Behind the elbow of a welding robot is an opening through which fitters reach the cable plugs. We need its lid, which also carries the outlets to the wire feeder.

Measured from the centre of the opening (y left, z up, mm):
- opening: 112 wide, 120 high, corners R12
- machined face round it: y -75 to 84, z -81 to 77, corners R14
- tapped M5 holes at y -58 and 66, z -68 and 65
- a 2 mm rubber gasket lies between face and lid
- outlets: two hose unions M14x1 (nut 18 across flats) and one socket M20x1 (nut 24). Their threads reach 14 behind the lid's outer face, and each nut is 4 thick. The nuts must lie inside the opening.
- pushing a plug home takes up to 100 N
- spatter, smoke and dust outside
- 1,000 a year

Everything on this lid is a hole in a flat sheet, so it is laser-cut from S235 and painted.

The outlets leave the thickness open: 14 of thread less a 4 nut would take up to 10. Stiffness decides, and 3 is enough: a 100 N push in the middle bends it by only about 0.03 mm, so the gasket stays pressed.

The outline is 154 x 156 with R16 corners. It laps the opening by 16 to 26 all round, which leaves room for the screws, and stays inside the machined face.

The two hose unions sit one above the other at y = -38, z = 40 and 14. At 26 apart, the corners of their nuts clear each other by 5. The socket sits lower, at (-10, -32), where its larger nut has space. The holes are 14.4 and 20.4, 0.4 over the threads, and 5.5 for the four M5 screws.

The model, in CadQuery:

```python
"""Elbow lid.

X points forward, Y left and Z up. The centre of the opening lies at y = -20, z = 82, and the machined face round it at x = -180.
"""

import cadquery as cq

SHEET = 3
SQUEEZED = 1.7
M5_CLEAR = 5.5


def grid(us, vs):
    return [(u, v) for u in us for v in vs]


UNION_HOLE, ROUND_SOCKET_HOLE = 14, 20
ELBOW_REAR = -180
ELBOW_LID, ELBOW_LID_SCREWS = (-92, 62, 2, 158, 16), grid((-78, 46), (14, 147))
LID_INNER = ELBOW_REAR - SQUEEZED
LID_OUTER = LID_INNER - SHEET
LID_UNIONS, LID_FEEDER = {"gas": (-58, 122), "air": (-58, 96)}, (-30, 50)

y0, y1, z0, z1, radius = ELBOW_LID

lid = (
    cq.Workplane("YZ", origin=(LID_OUTER, 0, 0))
    .center((y0 + y1) / 2, (z0 + z1) / 2)
    .rect(y1 - y0, z1 - z0)
    .extrude(SHEET)
    .edges("|X")
    .fillet(radius)
    .faces(">X")
    .workplane(origin=(0, 0, 0))
    .pushPoints(ELBOW_LID_SCREWS)
    .hole(M5_CLEAR)
    .faces(">X")
    .workplane(origin=(0, 0, 0))
    .pushPoints(list(LID_UNIONS.values()))
    .hole(UNION_HOLE + 0.4)
    .faces(">X")
    .workplane(origin=(0, 0, 0))
    .pushPoints([LID_FEEDER])
    .hole(ROUND_SOCKET_HOLE + 0.4)
)

result = lid
```
